In a piston pump, this piece centres the rinse housing on the drive and gives a rolling rubber membrane its room. Datum: piston axis, z forward from the pump panel's front face, in mm.

- Behind: the panel is 5 thick with a 24.4 hole, then a block with a 24 bore from z -5 to -9.
- In front: a housing of diameter 46 lands at z 8. Its 25.94 spigot ends at z 6.2.
- The membrane's rim, diameter 25.6, is clamped between z 5 and 6.2. Its fold rolls inside diameter 20, down to z 0.8.
- A 12 mm hub on the piston comes back to z 0.15.
- Two M4 screws pass at x ±18. At 200 bar the pump's seal pushes back with 610 N.
- A leak past the membrane must drip out below, in front of the panel.
- The next pump axis is 64 away and has the same piece.
- Salt water may drip on it. Need: 4,800 a year.

Everything here is concentric, so it is turned from aluminium bar, and the off-axis holes are drilled in a jig. Anodising protects it from salt drips.

A 23.96 mm spigot passes the panel and enters the block's bore. It ends at z -8.5, half a millimetre short of the bore's floor, so the flange seats on the panel. In front, a 26 mm recess takes the housing's spigot and clamps the membrane's rim at z 5. Inside that, a 20 mm bore guides the rolling fold down to a floor at z 0.5, just below its lowest point. The remaining bore is 14 mm, which lets the 12 mm hub through.

The 4.5 mm screw holes leave 2.7 mm of wall to the recess. The flange is 60 mm across, which leaves 4 mm to the next one. A 2 mm hole runs from the membrane's room straight down to the rim. The room breathes through it, and a torn membrane shows itself there.

The part in OpenSCAD (millimetres):

```openscad
// Collar.

$fn = 192;

HEAD_SCREW = 18;
COLLAR_D = 60;
COLLAR_T = 8;
CLEAR_M4 = 4.5;
MEMBRANE_Z = COLLAR_T - 3;
MEMBRANE_R = 10;
VENT_D = 2;
VENT_Z = 1.7;
eps = 0.3;

COLLAR_PROFILE = [
    [7, -8.5], [11.6, -8.5], [11.98, -8.1], [11.98, 0],
    [COLLAR_D / 2, 0], [COLLAR_D / 2, 3], [24.5, COLLAR_T],
    [13.3, COLLAR_T], [13, COLLAR_T - 0.3], [13, MEMBRANE_Z],
    [MEMBRANE_R + 0.5, MEMBRANE_Z], [MEMBRANE_R, MEMBRANE_Z - 0.5],
    [MEMBRANE_R, 0.5], [7, 0.5]
];

module bolt_holes() {
    for (x = [-HEAD_SCREW, HEAD_SCREW])
        translate([x, 0, -eps])
            cylinder(d = CLEAR_M4, h = COLLAR_T + 2 * eps);
}

// it breathes and drains there
module vent() {
    translate([0, -COLLAR_D / 2 - eps, VENT_Z])
        rotate([-90, 0, 0])
            cylinder(d = VENT_D, h = COLLAR_D / 2 - MEMBRANE_R + 2 * eps);
}

difference() {
    rotate_extrude()
        polygon(COLLAR_PROFILE);
    bolt_holes();
    vent();
}
```
